- Closes the front of a robot's floor stand against boots, wire ends and spatter.
- The frame's front face is flat, 780 wide and 385 high. It is made of 90 mm square tubes with 4 mm walls and 6 mm corner radii, round an opening of 600 × 205.
- Foot plates bound it below and the top plate above. The top plate stands 10 mm out in front of the frame; stay behind its edge.
- A kick of 500 N in the middle must not leave a dent.
- It stays on for life; nothing behind it needs service from this side.
- Yearly need: 400.

Since nobody has to open it, the panel can be welded on and needs no holes, screws or folds. It is a plain laser-cut rectangle of S235, 780 × 385 mm, which covers the whole face of the frame.

Its side edges end over the tubes' rounded corners. That leaves a groove along each leg for the weld.

The thickness follows from the kick. Taken as a plate resting on the edges of the 600 × 205 opening, 3 mm gives way by 0.7 mm under 500 N. Under a toe cap 50 mm across, the stress is about 85 MPa; S235 yields at 235, so the sheet springs back and no dent stays. Sheet of 1.5 mm has only an eighth of the stiffness in bending. 3 mm is also close to the tube's 4 mm wall, so both take the same weld heat, and it stays well behind the top plate's edge.

The part in build123d (millimetres):

```python
"""Front panel."""

import math
from typing import NamedTuple
from build123d import *

PEDESTAL_H = 420


def outline(points):
    """A face in XY through (x, y) or (x, y, corner radius)."""
    area = sum(a[0] * b[1] - b[0] * a[1] for a, b in zip(points, points[1:] + points[:1]))
    points, edges, corners = points if area > 0 else points[::-1], [], []
    for k, p in enumerate(points):
        at = Vector(*p[:2])
        if len(p) < 3 or not p[2]:
            corners.append([at])
            continue
        a, b = ((Vector(*q[:2]) - at).normalized() for q in (points[k - 1], points[(k + 1) % len(points)]))
        half = math.radians(a.get_angle(b)) / 2
        corners.append([at + a * (p[2] / math.tan(half)), at + (a + b).normalized() * (p[2] / math.sin(half) - p[2]), at + b * (p[2] / math.tan(half))])
    for corner, following in zip(corners, corners[1:] + corners[:1]):
        if len(corner) == 3:
            edges.append(Edge.make_three_point_arc(*corner))
        if (corner[-1] - following[0]).length > 1e-6:
            edges.append(Edge.make_line(corner[-1], following[0]))
    return Face(Wire(edges))


def box_outline(x0, x1, y0, y1, r=0):
    return [(x0, y0, r), (x1, y0, r), (x1, y1, r), (x0, y1, r)]


class Panel(NamedTuple):
    """One flat of a sheet piece. A fold is (start, end, angle, panel): it lies to the left of that edge, with its x along it."""
    points: list
    holes: list = []  # (x, y, diameter), or (x, y, width, length along x, angle) for a slot, with a corner radius after them for a window
    tapped: list = []  # (x, y, thread)
    folds: list = []


class Sheet(NamedTuple):
    thickness: float
    panel: Panel
    radius: float = 0


def fold_place(start, end):
    return Pos(*start) * Rot(0, 0, math.degrees(math.atan2(end[1] - start[1], end[0] - start[0])))


def panels(sheet, panel=None, at=Location()):
    """Each flat with its place in the folded piece."""
    panel = panel or sheet.panel
    yield panel, at
    for start, end, angle, child in panel.folds:
        axis = sheet.thickness + sheet.radius if angle > 0 else -sheet.radius
        yield from panels(sheet, child, at * fold_place(start, end) * Pos(0, 0, axis) * Rot(angle, 0, 0) * Pos(0, 0, -axis))


TOP_T = 15
FRAME_W = 780
FOOT_T = 20
PANEL_T = 3
FRAME_H = PEDESTAL_H - TOP_T - FOOT_T
FRONT_PANEL = Sheet(PANEL_T, Panel(box_outline(-FRAME_W / 2, FRAME_W / 2, 0, FRAME_H)))
sheet = FRONT_PANEL

solids = []
for panel, at in panels(sheet):
    with BuildSketch() as flat:
        add(outline(panel.points))
        for x, y, d, *slot in panel.holes + panel.tapped:
            with Locations((x, y)):
                if slot[2:]:
                    RectangleRounded(slot[0], d, slot[2], slot[1], mode=Mode.SUBTRACT)
                elif slot:
                    SlotOverall(slot[0], d, slot[1], mode=Mode.SUBTRACT)
                else:
                    Circle(d / 2, mode=Mode.SUBTRACT)
    solids.append(at * Solid.extrude(flat.sketch.face(), (0, 0, sheet.thickness)))
    for start, end, angle, _ in panel.folds:
        edge = Plane.XZ * outline(box_outline(0, math.dist(start, end), 0, sheet.thickness))
        axis = Axis((0, 0, sheet.thickness + sheet.radius), (1, 0, 0)) if angle > 0 else Axis((0, 0, -sheet.radius), (-1, 0, 0))
        solids.append(at * fold_place(start, end) * Solid.revolve(edge, abs(angle), axis))
with BuildPart() as piece:
    add(solids)

result = piece.part
```
